A robot's waist turns 150 degrees each way, and this part ends that travel and tells the control where the waist is. It is clamped between two 90 mm steel faces 12 mm apart, a gear's output hub below and the waist shaft above, by eight M12 screws on a 54 mm circle round a 32 mm pilot; up to 880 N m pass through the joint. A urethane bush of 56 mm diameter stands at 150 mm radius, opposite the zero direction. A home switch, also opposite zero at 113 mm radius and 2 mm below the part, must be covered on one side of zero only. Two overtravel switches, set 9.5 mm lower, read a separate block screwed underneath at 113 mm radius in the zero direction. A cable duct begins at 157 mm radius. Yearly need: 300.

Everything here lies in one plane, so a laser-cut plate of S235 does it: a hub of 70 mm radius, a half disc of 120 mm and a finger 28 mm wide that ends at 153 mm, short of the duct.

The half disc covers the home switch on one side of zero, so the control knows at once which way to search. The finger carries an M5 thread for the overtravel block.

The finger meets the bush about 144 mm out. At 880 N m that is 6.1 kN, acting 24 mm beyond the disc's edge: 146 N m on a section of 12 × 28 mm, or 93 MPa.

Drive torque passes by friction. Eight M12 screws at about 40 kN each hold 8 × 40 × 0.15 × 0.027 = 1.3 kN m. The faces therefore stay bare, and both are ground flat and parallel, since an uneven plate would tilt the shaft above it.

The model, in CadQuery:

```python
"""Stop arm."""

import cadquery as cq

# Strain wave cup set
BORE = 32
BOSS_PCD = 54
BOSS_HOLE = 13.5

STOP_ARM = (153, 28)
STOP_ARM_T = 12
STOP_HUB_R = 70
STOP_DISC_R = 120
SWITCH_R = 113
STOP_DOG_TAP = 5

sector = (
    cq.Workplane("XY")
    .moveTo(STOP_DISC_R, 0)
    .threePointArc((0, STOP_DISC_R), (-STOP_DISC_R, 0))
    .close()
    .extrude(STOP_ARM_T)
)
bar = cq.Workplane("XY").box(*STOP_ARM, STOP_ARM_T, centered=(False, True, False))

arm = (
    cq.Workplane("XY")
    .circle(STOP_HUB_R)
    .extrude(STOP_ARM_T)
    .union(sector)
    .union(bar)
    .edges("|Z")
    .filter(lambda e: abs(e.Center().y) > 1 and e.Center().x > 0)
    .fillet(4)
)

arm = arm.faces(">Z").workplane(origin=(0, 0, 0)).hole(BORE + 0.5)

# For the bolts of a flexspline
arm = (
    arm.faces(">Z")
    .workplane(origin=(0, 0, 0))
    .polarArray(BOSS_PCD / 2, 0, 360, 8)
    .hole(BOSS_HOLE)
)

# dog
arm = (
    arm.faces(">Z")
    .workplane(origin=(0, 0, 0))
    .pushPoints([(SWITCH_R, 0)])
    .hole(STOP_DOG_TAP)
)

result = arm
```
